- Encloses three gear stages of a child's car drive and supports the far ends of two gear pins.
- Datum: axle axis; seam with the flat rear plate at z = 0, wheel side positive; mm.
- Plate outline: radius 38.5 about the axle, 30 about (0, −71.5), joined by tangents. Its lip stands 2 high, 2.35 inside the edge.
- 5 mm pins at (0, −39) and (0, −71.5) end at z 32.6. Their gears end at z 27.5 and 14.8 and need 0.2 float.
- Output gear: flange radius 34, top at z 30; 63 mm coupling passes out to z 44, at least 6 of it exposed.
- 2.9 mm screws from behind reach z 7.3 at (±34.3, 21.5) and (±31.5, −77.1). At (±30, −23.5) they reach z 22.8, through towers ending at z 15.
- Vehicle: 5 mm pegs at (±37.5, −74), 3 mm screw at (0, 41.8).
- Loads: about 200 N sideways on the upper pin's end; 100 N outward from the flange.
- Outdoors. 200,000 yearly.

A deep PP shell with 2.2 mm walls and 1 degree of draft. The core forms the inside and every blind hole, so no side cores are needed.

The front is flat at z 30 and rises to a ring at z 37 round the coupling, which leaves 7 mm exposed. The ring's 65 mm opening clears the coupling by about 0.8 mm. Under it a closed skirt stops 0.2 mm above the flange. Its contact face is about 290 mm², so 100 N gives only 0.35 MPa.

Each pin enters a 5.1 mm blind seat whose boss also takes the gear's thrust. The lower boss hangs 12.8 mm from the ceiling, so four gussets brace it.

Four lugs, 10 mm high, take the short screws outside the wall, where they cost no gear room. Two posts inside meet the towers at z 15 and take the long screws 7.8 mm deep. The ears add 3 mm to the plate's thickness at each vehicle fixing.

The model, in build123d:

```python
"""Front shell."""

import functools
import math
from collections import namedtuple
from build123d import *

ON_BASE = (Align.CENTER, Align.CENTER, Align.MIN)
ON_TOP = (Align.CENTER, Align.CENTER, Align.MAX)


def polar(radius, angle, centre=(0, 0)):
    return centre[0] + radius * math.cos(math.radians(angle)), centre[1] + radius * math.sin(math.radians(angle))


def lean(height, angle):
    return height * math.tan(math.radians(angle))


WALL = 2.2
RIB = 1.3
DRAFT = 1
FINE_DRAFT = 0.6  # bores, tubes and teeth
ROOT_R = 0.55  # in inside corners
LEAD_IN = 0.4
HOLE_FLOOR = 1.6
Stage = namedtuple("Stage", "module pinion wheel pressure shift addendum dedendum backlash gain draft")
MIDDLE_STAGE = Stage(module=1.25, pinion=11, wheel=41, pressure=25, shift=0.2, addendum=0.9, dedendum=1.3, backlash=0.25, gain=-0.05, draft=FINE_DRAFT)
OUTPUT_STAGE = Stage(module=2, pinion=8, wheel=31, pressure=25, shift=0.4, addendum=0.9, dedendum=1.2, backlash=0.3, gain=0.15, draft=FINE_DRAFT)


def centres(stage):
    return stage.module * (stage.pinion + stage.wheel) / 2


SECOND_AXIS = (0, -centres(OUTPUT_STAGE))
FIRST_AXIS = (0, SECOND_AXIS[1] - centres(MIDDLE_STAGE))
HEAD_R, TAIL_R = 38.5, 30
FRONT_Z, RING_Z = 30, 37
FRONT_EDGE, RING_EDGE, SMALL_EDGE, BLEND = 2, 1, 0.7, 0.8
OPENING_D = 65
EAR_X, EAR_Y, EAR_R, EAR_HOLE = 37.5, -74, 6.5, 5.3  # for the vehicle's 5 mm pegs, or M4 screws to ISO 4762, whose heads clear the lugs
TOP_EAR_TIP = 45.5
TOP_EAR_R, TOP_EAR_HOLE = 3.7, 3.3  # for an ST2.9 or M3 screw, whose head clears the wall
TOP_EAR_Y = TOP_EAR_TIP - TOP_EAR_R
EAR_Z = 3
LUG_R, LUG_Z, LUG_OUT = 3, 10, 2
HEAD_LUG_ANGLE, TAIL_LUG_ANGLE = 32, -10
POST_X, POST_Y = 30, -23.5
POST_R, POST_Z, POST_TIE = 2.9, 15, 3  # the plate's towers meet the shell's posts at POST_Z
SKIRT_W, SKIRT_TIES = 1.4, 6
GUSSET_REACH, GUSSET_TOP, GUSSET_DROP = 10, 4.5, 2
SHELL_GUSSETS = (45, 135, 225, 315)
LUGS = [(polar(radius + LUG_OUT, way, centre), way)
        for centre, radius, angle in (((0, 0), HEAD_R, HEAD_LUG_ANGLE), (FIRST_AXIS, TAIL_R, TAIL_LUG_ANGLE))
        for way in (angle, 180 - angle)]
POSTS = [(POST_X, POST_Y), (-POST_X, POST_Y)]
LUG_SCREWS = [place for place, way in LUGS]
EARS = [(EAR_X, EAR_Y), (-EAR_X, EAR_Y)]
CASE_SCREW_PILOT = 2.2
PIN_D = 5
PIN_L = 36.5
PIN_SLIP = 0.1
PIN_END_PLAY = 0.6
BOSS_R, BOSS_FRONT_Z, BOSS_REAR_Z = 4, 35, -5.5
PIN_Z = BOSS_REAR_Z + HOLE_FLOOR
FIRST_Z, FLOAT, HUB_PROUD, LAYER_GAP = 1, 0.2, 0.5, 0.8
FIRST_FACE, SECOND_FACE, OUTPUT_FACE = 5, 7, 13.2
SECOND_Z = FIRST_Z + FIRST_FACE + LAYER_GAP
OUTPUT_Z = SECOND_Z + SECOND_FACE + LAYER_GAP
FLANGE_Z = OUTPUT_Z + OUTPUT_FACE
FIRST_TOP = OUTPUT_Z - LAYER_GAP + HUB_PROUD
SECOND_TOP = FLANGE_Z - LAYER_GAP
FLOOR_Z = FLANGE_Z + WALL


def teardrop(inset=0.0, z=0.0):
    """The case's outline: head and tail circles and their common tangents."""
    head, tail = HEAD_R - inset, TAIL_R - inset
    slant = math.degrees(math.asin((HEAD_R - TAIL_R) / -FIRST_AXIS[1]))
    with BuildSketch(Plane.XY.offset(z)) as outline:
        with BuildLine():
            crown = ThreePointArc(polar(head, -slant), polar(head, 90), polar(head, 180 + slant))
            tip = ThreePointArc(*(polar(tail, angle, FIRST_AXIS) for angle in (180 + slant, 270, -slant)))
            Line(crown @ 1, tip @ 0)
            Line(tip @ 1, crown @ 0)
        make_face()
    return outline.sketch


def ear_outlines():
    """The bar through both side ears, and the small ear on the head."""
    with BuildSketch() as ears:
        with Locations((0, EAR_Y)):
            SlotCenterToCenter(2 * EAR_X, 2 * EAR_R)
        with Locations((0, TOP_EAR_Y - TOP_EAR_R)):
            SlotCenterToCenter(2 * TOP_EAR_R, 2 * TOP_EAR_R, rotation=90)
    return ears.sketch


def lug_outlines():
    """The four screw lugs, each running from its screw into the wall."""
    with BuildSketch() as lugs:
        for place, way in LUGS:
            with Locations(polar(-LUG_R, way, place)):
                SlotCenterToCenter(2 * LUG_R, 2 * LUG_R, rotation=way)
    return lugs.sketch


def section(*corners):
    """Half a section through Z, from (radius, z) corners, to be revolved."""
    with BuildSketch(Plane.XZ) as half:
        Polygon(*corners, align=None)
    return half.sketch


def circles_at(builder, *centre):
    """The round edges about that point."""
    return builder.edges().filter_by(GeomType.CIRCLE).filter_by(lambda edge: (edge.arc_center - Vector(*centre)).length < 0.01)


def cored_hole(diameter, depth, land=0.0):
    """A drafted hole from z = 0 to depth with a lead-in at its mouth. It has that diameter at its floor, and over a straight land there."""
    radius, down = diameter / 2, math.copysign(1, depth)
    mouth = radius + lean(abs(depth) - land - LEAD_IN, FINE_DRAFT)
    straight = [(radius, depth - down * land)] if land else []
    with BuildPart() as hole:
        revolve(section((0, 0), (mouth + LEAD_IN, 0), (mouth, down * LEAD_IN), *straight, (radius, depth), (0, depth)), Axis.Z)
    return hole.part


def gusset(height):
    """A triangular rib that stands on z = 0 and leans on a boss about Z."""
    with BuildPart() as rib:
        with BuildSketch():
            Rectangle(GUSSET_REACH, RIB, align=(Align.MIN, Align.CENTER))
        with BuildSketch(Plane.XY.offset(height)):
            Rectangle(GUSSET_TOP, RIB - 2 * lean(height, DRAFT), align=(Align.MIN, Align.CENTER))
        loft(ruled=True)
    return rib.part


def pads(outlines, height):
    """Lugs or ears on the shell, which stand on the seam."""
    with BuildPart() as raised:
        extrude(outlines, amount=height, taper=DRAFT)
        fillet(raised.edges().group_by(Axis.Z)[-1], SMALL_EDGE)
    return raised.part


def front_room():
    """The hollow of the front shell, less all that stands in it."""
    ceiling, lip = FRONT_Z - WALL, RING_Z - WALL
    with BuildPart() as room:
        extrude(teardrop(WALL), amount=ceiling, taper=DRAFT)
        fillet(room.edges().group_by(Axis.Z)[-1], RING_EDGE)
        Cone(HEAD_R - WALL, HEAD_R - WALL - lean(lip, DRAFT), lip, align=ON_BASE)
        fillet(room.edges().group_by(Axis.Z)[-1], SMALL_EDGE)
        # Pin bosses, whose ends take the gears' thrust
        for axis, top in ((FIRST_AXIS, FIRST_TOP), (SECOND_AXIS, SECOND_TOP)):
            face = top + HUB_PROUD + FLOAT
            with Locations((*axis, face)):
                Cone(BOSS_R, BOSS_R + lean(RING_Z - face, FINE_DRAFT), RING_Z - face, align=ON_BASE, mode=Mode.SUBTRACT)
        with Locations(*(Pos(*FIRST_AXIS, ceiling) * Rot(180, 0, angle) for angle in SHELL_GUSSETS)):
            add(gusset(ceiling - FIRST_TOP - GUSSET_DROP), mode=Mode.SUBTRACT)
        # Screw posts in the corners between the two large wheels
        with BuildSketch(Plane.XY.offset(POST_Z)):
            for x, y in POSTS:
                with Locations((x, y)):
                    Circle(POST_R)
                with Locations((x + math.copysign(POST_R, x), y)):
                    Rectangle(2 * POST_R, POST_TIE)
        extrude(amount=RING_Z - POST_Z, taper=-FINE_DRAFT, mode=Mode.SUBTRACT)
        # A closed skirt under the ring, tied to the wall, is the thrust face for the output gear's flange
        bore, foot = OPENING_D / 2, FLOOR_Z + FLOAT
        slope = lean(lip - foot, DRAFT)
        revolve(section((bore + slope, foot), (bore + slope + SKIRT_W, foot), (bore + 2 * slope + SKIRT_W, lip), (bore, lip)), Axis.Z, mode=Mode.SUBTRACT)
        with BuildSketch(Plane.XY.offset(foot + LAYER_GAP)):
            with PolarLocations(bore + SKIRT_W / 2, SKIRT_TIES, start_angle=270):
                Rectangle(HEAD_R - bore, RIB, align=(Align.MIN, Align.CENTER))
        extrude(amount=RING_Z - foot, taper=-DRAFT, mode=Mode.SUBTRACT)
    return room.part


@functools.cache
def make_front_shell():
    with BuildPart() as shell:
        extrude(teardrop(), amount=FRONT_Z, taper=DRAFT)
        fillet(shell.edges().group_by(Axis.Z)[-1], FRONT_EDGE)
        Cone(HEAD_R, HEAD_R - lean(RING_Z, DRAFT), RING_Z, align=ON_BASE)
        fillet(shell.edges().group_by(Axis.Z)[-1], RING_EDGE)
        fillet(circles_at(shell, 0, 0, FRONT_Z), BLEND)
        # Screw lugs, blended into the wall, and ears
        wall, lugs = shell.part, pads(lug_outlines(), LUG_Z)
        add(lugs)
        fillet(new_edges(wall, lugs, combined=shell.part).filter_by(lambda edge: edge.center().Z > LEAD_IN), BLEND)
        add(pads(ear_outlines(), EAR_Z))
        # Pin bosses on the front
        with BuildPart() as bosses:
            with Locations((*FIRST_AXIS, FRONT_Z), (*SECOND_AXIS, FRONT_Z)):
                Cone(BOSS_R, BOSS_R - lean(BOSS_FRONT_Z - FRONT_Z, 2 * DRAFT), BOSS_FRONT_Z - FRONT_Z, align=ON_BASE)
            fillet(bosses.edges().group_by(Axis.Z)[-1], SMALL_EDGE)
        fillet(circles_at(shell, *FIRST_AXIS, FRONT_Z).sort_by(SortBy.RADIUS)[0], ROOT_R)
        add(front_room(), mode=Mode.SUBTRACT)
        # Opening for the cup
        with Locations((0, 0, RING_Z)):
            Cone(OPENING_D / 2, OPENING_D / 2 + lean(WALL, DRAFT), WALL, align=ON_TOP, mode=Mode.SUBTRACT)
        # Pin seats
        for axis, top in ((FIRST_AXIS, FIRST_TOP), (SECOND_AXIS, SECOND_TOP)):
            face = top + HUB_PROUD + FLOAT
            with Locations((*axis, face)):
                add(cored_hole(PIN_D + PIN_SLIP, PIN_Z + PIN_L + PIN_END_PLAY - face), mode=Mode.SUBTRACT)
        # Pilot holes for the screws
        with Locations(*LUG_SCREWS):
            add(cored_hole(CASE_SCREW_PILOT, LUG_Z - HOLE_FLOOR), mode=Mode.SUBTRACT)
        with Locations(*((x, y, POST_Z) for x, y in POSTS)):
            add(cored_hole(CASE_SCREW_PILOT, FRONT_Z - WALL - POST_Z), mode=Mode.SUBTRACT)
        # Holes in the ears
        with BuildSketch():
            with Locations(*EARS):
                Circle(EAR_HOLE / 2)
            with Locations((0, TOP_EAR_Y)):
                Circle(TOP_EAR_HOLE / 2)
        extrude(amount=EAR_Z, mode=Mode.SUBTRACT)
    return shell.part


result = make_front_shell()
```
